We need the two upright corners at the closed end of a bagging machine's body, 24 a year. Measure heights from the floor and depths from the outside plane of that end.

- Below: a welded foot plate, top face at 15 mm. The body's top is at 2,300 mm.
- Long rails, 80 mm wide, butt against the post 200 mm inside the end plane, at heights 80 to 280 and 2,150 to 2,300 mm.
- Cross rails meet its inner side within the first 80 mm of depth, at 100 to 200 and 2,150 to 2,300 mm.
- A 6 mm end panel lies on the end plane. Its M6 clearance holes are on the post's centreline at 400, 1,250 and 2,100 mm.

Load: 12 kN downward, and up to 4 kN along the machine at 2,180 mm when the bag transfer brakes hard. Indoors, dusty.

The rails fix the outline at 80 by 200 mm, so a stock box section fits with square saw cuts and no fitting work. S235 welds readily to the rails and foot.

I take a 6 mm wall. Treated as a lone cantilever, the post sees 4,000 N × 2,165 mm = 8.7 kN m. Its section modulus in that direction is 151 cm³, which gives 57 N/mm². The 12 kN adds 12,000 / 3,154 = 4 N/mm². S235 yields at 235, and the rails share the load in practice.

The same wall takes the panel screws. Three M6 holes are tapped through it at 400, 1,250 and 2,100 mm. Six millimetres is six pitches, enough for a cover, and no nut has to be reached inside the closed tube.

The length is 2,285 mm, from the foot plate to the top of the body.

CAD program (build123d, mm):

```python
"""End post. z = 0 is the floor; the origin is on the post's axis, and the body's end plane is y = 100."""

import math
from functools import cache
from itertools import product as combinations
from typing import NamedTuple
from build123d import *

WAYS = {"+x": (1, 0, 0), "-x": (-1, 0, 0), "+y": (0, 1, 0), "-y": (0, -1, 0), "+z": (0, 0, 1), "-z": (0, 0, -1)}


def at(x=0, y=0, z=0, way="+z", lead=None):
    """A place whose own z points along way, and whose own x along lead."""
    return Location(Plane((x, y, z), x_dir=WAYS[lead or ("+y" if way[1] == "x" else "+x")], z_dir=WAYS[way]))


def grid(xs, ys, zs, way="+z", lead=None):
    return [at(x, y, z, way, lead) for x, y, z in combinations(*(v if isinstance(v, (list, tuple, range)) else [v] for v in (xs, ys, zs)))]


def each(outer, inner):
    """Every inner place, repeated on every outer one."""
    return [a * b for a in outer for b in inner]


def both(size, middle=0):
    return [middle - size, middle + size]


class Screws(NamedTuple):
    """Screws of one size: each place is the middle of the face that the head bears on."""

    kind: str
    d: int
    length: int
    places: list

    def on(self, units):
        return self._replace(places=each(units, self.places))

    def seen_from(self, unit):
        return self.on([unit.inverse()])


PITCH = {3: 0.5, 4: 0.7, 5: 0.8, 6: 1, 8: 1.25, 10: 1.5, 12: 1.75, 16: 2, 18: 1, 20: 2.5, 22: 1, 24: 3}
BODY_X, BODY_L, BODY_H = 580, 6000, 2300
FRAME_T, FRAME_WALL = 80, 6  # walls
FRAME_X = BODY_X - FRAME_T / 2
POST_L, FOOT_T = 200, 15
CORNERS = grid(both(FRAME_X), [POST_L / 2, BODY_L - POST_L / 2], 0)
END_PANEL_T = 6
END_PANEL_SCREWS = Screws("button", 6, 12, grid(both(FRAME_X), BODY_L + END_PANEL_T, [400, 1250, 2100], "+y"))
CUT = Mode.SUBTRACT


def boss(places, d, z0, z1, mode=Mode.ADD):
    """Round bosses from z0 to z1 along the z of each place."""
    with Locations(*[place * Pos(0, 0, (z0 + z1) / 2) for place in (places if isinstance(places, list) else [places])]):
        Cylinder(d / 2, abs(z1 - z0), mode=mode)


def bore(places, d, z0, z1):
    boss(places, d, z0, z1, CUT)


def tap(*sets):
    for screws in sets:
        bore(screws.places, screws.d, -screws.length - 5 * PITCH[screws.d], 0)


def across(axis, level):
    """The sketch plane across an axis: (y, z) for x, (x, z) for y, (x, y) for z."""
    return {"x": Plane.YZ.offset(level), "y": Plane.XZ.offset(-level), "z": Plane.XY.offset(level)}[axis]


def outline(plane, points, holes=()):
    """A sketch through corner points; a third number rounds that corner."""
    with BuildSketch(plane) as sketch:
        for corners, mode in [(points, Mode.ADD), *((hole, CUT) for hole in holes)]:
            turning = sum(a[0] * b[1] - a[1] * b[0] for a, b in zip(corners, [*corners[1:], corners[0]]))
            Polygon(*[p[:2] for p in (corners if turning > 0 else corners[::-1])], align=None, mode=mode)
            for radius in {p[2] for p in corners if len(p) > 2 and p[2]}:
                fillet([v for v in sketch.vertices() if any(len(p) > 2 and p[2] == radius and math.dist(p[:2], (v.X, v.Y)) < 1e-4 for p in corners)], radius)
    return sketch.sketch


def rect(a0, a1, b0, b1, r=0):
    return [(a0, b0, r), (a1, b0, r), (a1, b1, r), (a0, b1, r)]


def plate(axis, lo, hi, points, *holes, mode=Mode.ADD):
    extrude(outline(across(axis, lo), points, holes), hi - lo, dir=WAYS["+" + axis], mode=mode)


def box_tube(axis, lo, hi, a, b, wall):
    """Rectangular hollow section a x b about an axis through the origin."""
    plate(axis, lo, hi, rect(-a / 2, a / 2, -b / 2, b / 2, 1.5 * wall), rect(wall - a / 2, a / 2 - wall, wall - b / 2, b / 2 - wall, 0.5 * wall))


@cache
def make_end_post():
    with BuildPart() as piece:
        box_tube("z", FOOT_T, BODY_H, FRAME_T, POST_L, FRAME_WALL)
        tap(END_PANEL_SCREWS.seen_from(CORNERS[1]))
    return piece.part


result = make_end_post()
```
